This part holds a 50 g panel, stuck on with foam tape, and the servo that tilts it between the two arms of a fork. Datum: tilt axis y, with x up the panel and z toward the sun.

- Flat face: at least 40 × 33 mm.
- Servo, shaft on the axis toward −y: case 23 × 12.2 mm, centred at x 5.5, closed end at y 13.2. Ears from y −5.3 to −2.8, holes at x −8.5 and 19.5, for 2 mm tapping screws.
- Its lead, 3.6 × 1.2 mm, leaves at x −6, y 8.6, and must pass the far arm without rubbing.
- Arms: y −18.7 to −15.5 and 16.9 to 20.1; tips reach 6.9 mm from the axis. The far one has a running hole for a 3 × 8 mm grooved pin.
- With the panel facing down, a wall stands 16.8 mm from the axis on the −x side.
- Stall torque 0.18 N m. 55 °C. Ten a year.

The face must be flat and the back must carry a servo, so I print the plate face down with everything else rising from its back. PETG is a filament that takes 55 °C. The lugs' holes lie sideways and are drilled in a jig.

The plate is 3 mm thick. Its back lies 7.5 mm from the axis and clears the arm tips by 0.6 mm. The lower edge stops at 15.5 mm, short of the wall. A 1.1 mm pad thickens the plate behind the servo and leaves it 0.3 mm of room.

Two lugs, 6 mm thick, take the ear screws. At stall each screw sees 0.18/0.028 = 6.4 N, little for lugs of this section. The pin is pressed into a third lug, 5 mm thick, outside the far arm with 0.5 mm of end play; 2.5 mm of pin runs in the arm.

A channel 1.6 mm deep in the back grips the lead and takes it past the far arm. The upper edge has a 3 mm bevelled lip.

CAD program (build123d, mm):

```python
"""Panel plate."""

from build123d import *

FIT = 0.3
LEAD_IN = 0.3
BED_CHAMFER = 0.4
PILOT_D = 1.6
SERVO_L = 23
SERVO_W = 12.2
SERVO_MID = 5.5  # from the shaft to the middle of the case
EAR_T = 2.5
EAR_Z = 16
EAR_PITCH = 28
EAR_XS = (SERVO_MID - EAR_PITCH / 2, SERVO_MID + EAR_PITCH / 2)
WIRE_D = 1.2
LEAD_W = 3 * WIRE_D
SPLINE_Z = 30
HORN_H, HORN_T, HORN_SOCKET = 4.4, 1.6, 2.5
HORN_FACE = SPLINE_Z - HORN_SOCKET + HORN_H  # above the servo's bottom
CHANNEL_W, CHANNEL_DEPTH = LEAD_W - 0.1, 1.6
CHANNEL_SIDE, CHANNEL_LIP = 0.9, 0.4
NEAR_Y, FAR_Y = -18.7, 20.1  # the arms' outer faces
RECESS = HORN_T
PLATE_LOW, PLATE_HIGH, PLATE_NEAR, PLATE_FAR = -15.5, 22.4, -16.5, 31
PLATE_BACK, PLATE_T, PLATE_R = 7.5, 3, 1.5
PLATE_FACE = PLATE_BACK + PLATE_T
LIP, LIP_BEVEL, LIP_SET_BACK = 3, 2, 2
PAD_Z = SERVO_W / 2 + FIT
TILT_SERVO_Y = NEAR_Y + RECESS - HORN_T + HORN_FACE  # the tilt servo's bottom
LUG_LOW, LUG_T, LUG_TIP, LUG_R = -10.6, 6, -5.1, 2.5  # the upper lug ends at PLATE_HIGH
LUG_BACK = TILT_SERVO_Y - EAR_Z - EAR_T
PIVOT_D = 3
PIVOT_LUG_W, PIVOT_LUG_T, END_PLAY = 10, 5, 0.5
PIVOT_LUG_Y = FAR_Y + END_PLAY
GROOVE_X, GROOVE_END, GROOVE_MOUTH = -11.5, 22, 6  # the tilt lead's channel, from the servo's bottom to beyond the far arm
STANDING = (Align.CENTER, Align.CENTER, Align.MIN)


def across(y):
    """The plane square to the tilt axis at y: its x and y are the piece's x and z, and it looks toward -y."""
    return Plane.XZ.offset(-y)


def channel_outline():
    """The section of a lead's channel: the floor lies on x, the mouth looks along +y."""
    side, lip = CHANNEL_W / 2, CHANNEL_W / 2 - CHANNEL_LIP
    half = [(side, 0), (side, CHANNEL_SIDE), (lip, CHANNEL_SIDE + CHANNEL_LIP), (lip, CHANNEL_DEPTH)]
    with BuildSketch() as outline:
        Polygon(*half, *[(-x, y) for x, y in reversed(half)], align=None)
    return outline.sketch


lip_start, lip_edge = PLATE_NEAR + LIP_SET_BACK, PLATE_HIGH + LIP
with BuildPart() as plate:
    with BuildSketch(Plane.XY.offset(PLATE_BACK)) as outline:
        Polygon((PLATE_LOW, PLATE_NEAR), (PLATE_HIGH, PLATE_NEAR), (PLATE_HIGH, lip_start), (lip_edge, lip_start),
                (lip_edge, PLATE_FAR), (PLATE_LOW, PLATE_FAR), align=None)
        rows = outline.vertices().group_by(Axis.Y)
        fillet(rows[0] + rows[-1], PLATE_R)
    extrude(amount=PLATE_T)
    chamfer(plate.edges().group_by(Axis.Z)[-1], BED_CHAMFER)
    # bevel of the lip along the upper edge
    with BuildSketch(across(PLATE_FAR)):
        with Locations((lip_edge, PLATE_FACE)):
            Polygon((0, 0), (-LIP_BEVEL, 0), (0, -LIP_BEVEL), align=None)
    extrude(amount=PLATE_FAR - PLATE_NEAR, mode=Mode.SUBTRACT)
    # pad behind the servo, which lets the plate clear the arms' tips
    with Locations((LUG_LOW, LUG_BACK - LUG_T, PAD_Z)):
        Box(PLATE_HIGH - LUG_LOW, TILT_SERVO_Y - LUG_BACK + LUG_T, PLATE_BACK - PAD_Z, align=Align.MIN)
    # lugs for the servo's ears
    with BuildSketch(across(LUG_BACK)) as lugs:
        with Locations((LUG_LOW, LUG_TIP)):
            Rectangle(PLATE_HIGH - LUG_LOW, PAD_Z - LUG_TIP, align=Align.MIN)
        fillet(lugs.vertices().group_by(Axis.Y)[0], LUG_R)
        with Locations((SERVO_MID, 0)):
            Rectangle(SERVO_L + 2 * FIT, 2 * PAD_Z, mode=Mode.SUBTRACT)
    extrude(amount=LUG_T)
    tips = plate.edges().filter_by(Axis.Y).group_by(Axis.Z)[0].sort_by(Axis.X)
    chamfer(tips[1:-1], LEAD_IN)
    with Locations(across(LUG_BACK).reverse()), Locations(*[(x, 0) for x in EAR_XS]):
        Hole(PILOT_D / 2, LUG_T)
    # channel in the back, in which the tilt lead passes the far arm, with an open mouth at each end
    with BuildSketch(across(TILT_SERVO_Y)):
        with Locations((GROOVE_X, PLATE_BACK + CHANNEL_DEPTH)):
            add(channel_outline(), rotation=180)
    extrude(amount=TILT_SERVO_Y - GROOVE_END, mode=Mode.SUBTRACT)
    with Locations(*[(GROOVE_X, y, PAD_Z) for y in (TILT_SERVO_Y - GROOVE_MOUTH / 2, GROOVE_END + GROOVE_MOUTH / 2)]):
        Box(LEAD_W + 2 * FIT, GROOVE_MOUTH, PLATE_BACK + CHANNEL_DEPTH - PAD_Z, align=STANDING, mode=Mode.SUBTRACT)
    # pivot lug outside the far arm
    with BuildSketch(across(PIVOT_LUG_Y)):
        Circle(PIVOT_LUG_W / 2)
        Rectangle(PIVOT_LUG_W, PLATE_BACK, align=(Align.CENTER, Align.MIN))
    extrude(amount=-PIVOT_LUG_T)
    with Locations(across(PIVOT_LUG_Y + PIVOT_LUG_T).reverse()):
        CounterSinkHole(PIVOT_D / 2, PIVOT_D / 2 + LEAD_IN, PIVOT_LUG_T, 90)

result = plate.part
```
